- An air cylinder that opens a robot's hopper swings about this piece, which sticks out sideways from a tube.
- Datum: the tube's inner face.
- Tube: 25 mm square with a 1.5 mm wall. The near wall has a 10.2 mm hole and the far wall a 6.6 mm one. An M6 bolt runs through everything and is drawn tight; it must not crush the tube.
- The cylinder's eye is 10 mm wide with a 10.1 mm bore, centred 37 mm from the datum. It swings by about 25 degrees and has to stay free when the bolt is tight.
- An 18 mm washer under the nut closes the outer end.
- Push or pull: up to 116 N.
- Dry, dusty, seldom oiled. Needed: 2 a year.

The eye rubs on this piece with little oil, so I make it of steel. Free-cutting 11SMnPb30 turns cleanly and is strong enough.

Three lengths do three jobs. A 10 mm spigot, 23.5 mm long, passes through the tube and stands on its far wall, so the bolt squeezes the stud and not the tube. A 15 mm shoulder, 31.8 mm long, carries the eye out to its place. A 10 mm pin, 10.4 mm long, is the pivot. It is 0.4 mm longer than the eye is wide, so the washer meets the pin's end and the eye stays free.

The 6.6 mm bore leaves a 1.7 mm wall in spigot and pin. The worst section is at the tube's face: 116 x 37 / 79.5 mm³ = 54 MPa, even if the bolt helps nothing.

The spigot is turned first and then holds the piece for the pin, which keeps the two in line.

The model, in build123d:

```python
"""Anchor stud."""

from build123d import *

TUBE = 25
THIN_WALL = 1.5  # the tube's wall
HALF = TUBE / 2
M6_HOLE = 6.6
SPIGOT_D = 10
LONG_SPIGOT_L = TUBE - THIN_WALL
SPACER_D = 15
HOPPER_Y = 319.5
HOPPER_IN_Y = HOPPER_Y - HALF
ARM_Y = 292.5
CYLINDER_Y = 270
PIVOT_D = 10
PIVOT_PLAY = 0.4
TANG_W = 10


def turned(profile):
    """The half section (radius, z) of a round piece, ready to revolve about z."""
    return Plane.XZ * Face(Wire.make_polygon(profile))


def spigot(length):
    return [(SPIGOT_D / 2 - 0.3, -length), (SPIGOT_D / 2, 0.3 - length), (SPIGOT_D / 2, 0), (SPACER_D / 2, 0)]


KNEE_STANDOFF, ANCHOR_STANDOFF = (y - CYLINDER_Y - (TANG_W + PIVOT_PLAY) / 2 for y in (ARM_Y - HALF, HOPPER_IN_Y))


def stud_profile(standoff):
    end = standoff + TANG_W + PIVOT_PLAY
    return spigot(LONG_SPIGOT_L) + [(SPACER_D / 2, standoff), (PIVOT_D / 2, standoff), (PIVOT_D / 2, end - 0.3), (PIVOT_D / 2 - 0.3, end)]


profile = stud_profile(ANCHOR_STANDOFF)
bore = M6_HOLE

with BuildPart() as piece:
    revolve(turned([(bore / 2, profile[0][1])] + profile + [(bore / 2, profile[-1][1])]), Axis.Z)

result = piece.part
```
